This is the driving sprocket of a spring-charging drive. A gear motor turns its shaft at 10 rpm with up to 36 N m. An 08B-1 chain (12.7 mm pitch, 8.51 mm rollers) leads to a 25-tooth wheel, which needs 56 N m and must make a full turn in less than 15 s.

Datum: the chain's middle plane, on the shaft's axis.
- The shaft is 19.98 mm in diameter. To the left it has a shoulder at 21 mm, with a 1 mm fillet.
- A 5 mm cross hole for a 28 mm long pin goes through the shaft 13 mm left of the plane.
- A gearbox wall stands 10.5 mm to the right.
- The chain's pins reach 8.5 mm either side of the plane, and its plates 5.9 mm inward from the straight line between neighbouring pins.

Short runs, greased, indoors. 1,500 a year.

The time sets the tooth count. With 10 teeth the large wheel would take 6 x 25 / 10 = 15 s, right at the limit. With 11 it takes 13.6 s, and 36 x 25 / 11 = 82 N m before losses is well above the 56 N m needed.

Eleven teeth give a pitch circle of 45.1 mm and a tip diameter of 50 mm. The teeth are 7.2 mm wide with bevelled flanks, so the chain runs on easily.

The pin cannot go under the teeth, so a hub reaches left to 20 mm, just clear of the shaft's fillet. At 30 mm diameter it passes under the chain's plates with 0.7 mm to spare and covers the 28 mm pin. The pin's hole clears the chain's own pins by 2 mm. At 36 N m the pin carries 1.8 kN in each of its two shear planes.

The blank is turned from C45 bar with its 20 mm bore, and the tooth gaps are then milled. A black finish and grease are enough here.

The model, in OpenSCAD:

```openscad
// Small sprocket.

$fn = 96;

CAMSHAFT = [68, 308];
CHAIN_X = 131;  // 08B-1
CHAIN_PITCH = 12.7;
CHAIN_ROLLER = 8.51;
CHAIN_LINKS = 40;
TEETH = [25, 11];
TOOTH_W = 7.2;
DRIVE_SHAFT = [53, 172];
DRIVE_D = 20;
SPROCKET_PIN_X = 118;
DRIVE_SHOULDER = 110;
DRIVE_FILLET = 1;

function polar(radius, angle, centre = [0, 0]) = centre + radius * [cos(angle), sin(angle)];

function heading(a, b) = atan2(b[1] - a[1], b[0] - a[0]);

function pitch_radius(teeth) = CHAIN_PITCH / 2 / sin(180 / teeth);

// The angle of the chain's first pin on the small sprocket.
function first_pin() =
    let (
        way = heading(CAMSHAFT, DRIVE_SHAFT),
        lean = acos((pitch_radius(TEETH[0]) - pitch_radius(TEETH[1])) / norm(DRIVE_SHAFT - CAMSHAFT)),
        wraps = [TEETH[1] * lean / 180, TEETH[0] * (1 - lean / 180)],
        run = (CHAIN_LINKS - wraps[0] - wraps[1]) / 2
    )
    way + lean - (ceil(run) - run) * 360 / TEETH[1];

// A pin hole through the Z axis.
module cross_hole(d, z, angle, reach = 60) {
    translate([0, 0, z])
        rotate([0, 90, angle])
            cylinder(d = d, h = 2 * reach, center = true);
}

// The rim lies about z = 0, the hub below it.
module sprocket_blank(teeth, hub, hub_from, bore) {
    tip = round((pitch_radius(teeth) + 2.5) * 10) / 10;
    half = TOOTH_W / 2;
    rotate_extrude()
        polygon([
            [bore / 2, hub_from],
            [hub / 2 - 0.5, hub_from],
            [hub / 2, hub_from + 0.5],
            [hub / 2, -half],
            [tip - 6, -half],
            [tip, 1.5 - half],
            [tip, half - 1.5],
            [tip - 6, half],
            [bore / 2, half]
        ]);
}

// ISO 606 tooth gaps, turned to take the chain's rollers.
module sprocket_gaps(teeth, first) {
    pitch = pitch_radius(teeth);
    seat = 0.51 * CHAIN_ROLLER;
    lip = polar(seat, 120, [pitch, 0]);
    flank = polar(9, 30, lip);
    steps = 40;
    for (k = [0 : teeth - 1])
        rotate(first + k * 360 / teeth)
            polygon(concat(
                [for (i = [0 : steps]) polar(seat, 120 + 120 * i / steps, [pitch, 0])],
                [[flank[0], -flank[1]], flank]
            ));
}

difference() {
    sprocket_blank(TEETH[1], 30, DRIVE_SHOULDER + DRIVE_FILLET - CHAIN_X, DRIVE_D);
    linear_extrude(height = 2 * TOOTH_W, center = true)
        sprocket_gaps(TEETH[1], first_pin());
    cross_hole(5, SPROCKET_PIN_X - CHAIN_X, 90);
}
```
